We need the bracket that hangs a rocker's pivot under a robot's chassis, two per robot, 400 a year. Take the pivot's middle as datum: x along the pivot, y along the robot, z up.

The chassis' flat underside is at z 51. It has M6 threads at (±31.7, ±14) and two 6 mm dowels at (±18, 0) that stand out by 8. The dowels set the wheel's toe, but their spacing isn't held closely. The rocker is 50 wide over its bush flanges and reaches 25 above the pivot; it swings 5° each way on a 16 mm pin, which must not turn in the bracket. A beam on top of the rocker starts 28 ahead of the pivot. Below, there is room down to z −30.

Worst load: 0.8 kN upward together with 0.9 kN forward. It works indoors, close to wet-mopped floors.

The upward load presses the bracket against the chassis, but the forward load acts 51 below the joint and tips it about its front edge: 0.9 kN x 51 is 46 Nm, and 0.8 kN x 20 takes back only 16. The two rear screws, 34 from that edge, hold the other 30 Nm with 0.44 kN each, which is little for an M6. So a plain fork milled from 6061 block is enough, and at 400 a year no casting tool is needed. Its gap is 50.4, 0.4 more than the rocker. Two 13 mm cheeks share 1.2 kN on the 16 mm pin: 600 N on 16 x 13 is 2.9 MPa.

The bridge is 20 thick and leaves 6 above the rocker when level. The block is 40 long, which keeps it 8 behind the beam. Four M6 screws run up through the full height of 68, in the cheeks, and miss the pin's bore by 2.7.

One dowel enters a 6.03 hole and the other a slot of the same width, 8 long. The pair fixes the angle while the spacing stays free. Both are cut in one set-up. A threaded hole from below takes a set screw that holds the pin still. The mouths of fork, dowel holes and pin bore are chamfered for assembly.

The part in CadQuery (millimetres):

```python
"""Clevis. The pivot is x; the pin enters from +x."""

import cadquery as cq

SIDES = (1, -1)
CLEAR = {3: 3.4, 4: 4.5, 5: 5.5, 6: 6.6, 8: 9, 10: 11}  # clearance holes
CHASSIS_Z = 126
WHEEL_D = 150
AXLE_Z = WHEEL_D / 2
ARM_W = 46
PIVOT_D = 16
BUSH_FLANGE = 2
CLEVIS_L, CHEEK, CLEVIS_GAP, CLEVIS_PITCH = 40, 13, ARM_W + 2 * BUSH_FLANGE + 0.4, 28
CLEVIS_SCREWS = [(s * (CLEVIS_GAP + CHEEK) / 2, t * CLEVIS_PITCH / 2) for s in SIDES for t in SIDES]
CLEVIS_DROP, SET_SCREW_X, DOWEL, DOWEL_X = 17, (CLEVIS_GAP + CHEEK) / 2, (6, 16), 18
DOWEL_SLIP, DOWEL_SLOT = DOWEL[0] + 0.03, (8, 10)  # length and depth: the clevis takes one dowel in a hole and the other in a slot, so their distance is free

LEAD_IN = 0.5
CLEVIS_W, CLEVIS_TOP, CLEVIS_BRIDGE, CLEVIS_R, FORK_LEAD_IN = CLEVIS_GAP + 2 * CHEEK, CHASSIS_Z - AXLE_Z, 20, 2, 1


def dowel_slot():
    """In the clevis' top, pointing at the dowel's hole."""
    return (
        cq.Workplane("XY", origin=(DOWEL_X, 0, CLEVIS_TOP))
        .slot2D(DOWEL_SLOT[0], DOWEL_SLIP)
        .extrude(-DOWEL_SLOT[1])
    )


clevis = (
    cq.Workplane("XY", origin=(0, 0, CLEVIS_TOP))
    .rect(CLEVIS_W, CLEVIS_L)
    .extrude(-(CLEVIS_DROP + CLEVIS_TOP))
    .edges("|Z")
    .fillet(CLEVIS_R)
    .pushPoints(CLEVIS_SCREWS)
    .hole(CLEAR[6])
    .pushPoints([(-DOWEL_X, 0)])
    .hole(DOWEL_SLIP)
    .cut(dowel_slot())
)
clevis = (
    clevis.faces(">Z")
    .edges(
        cq.selectors.BoxSelector(
            (-CLEVIS_GAP / 2, -DOWEL[0], CLEVIS_TOP - 1),
            (CLEVIS_GAP / 2, DOWEL[0], CLEVIS_TOP + 1),
        )
    )
    .chamfer(LEAD_IN)
)

gap = cq.Workplane("XY", origin=(0, 0, CLEVIS_TOP - CLEVIS_BRIDGE)).rect(CLEVIS_GAP, CLEVIS_L).extrude(-60)
clevis = clevis.cut(gap)
clevis = clevis.faces("<Z").edges("|Y").edges("not (<X or >X)").chamfer(FORK_LEAD_IN)

clevis = (
    clevis.copyWorkplane(cq.Workplane("YZ", origin=(CLEVIS_W / 2, 0, 0)))
    .pushPoints([(0, 0)])
    .cskHole(PIVOT_D, PIVOT_D + 2 * LEAD_IN, 90)
)

# a set screw keeps the pin from turning
set_screw = cq.Workplane("XY", origin=(SET_SCREW_X, 0, 0)).circle(5 / 2).extrude(-CLEVIS_DROP)
clevis = clevis.cut(set_screw)

result = clevis
```
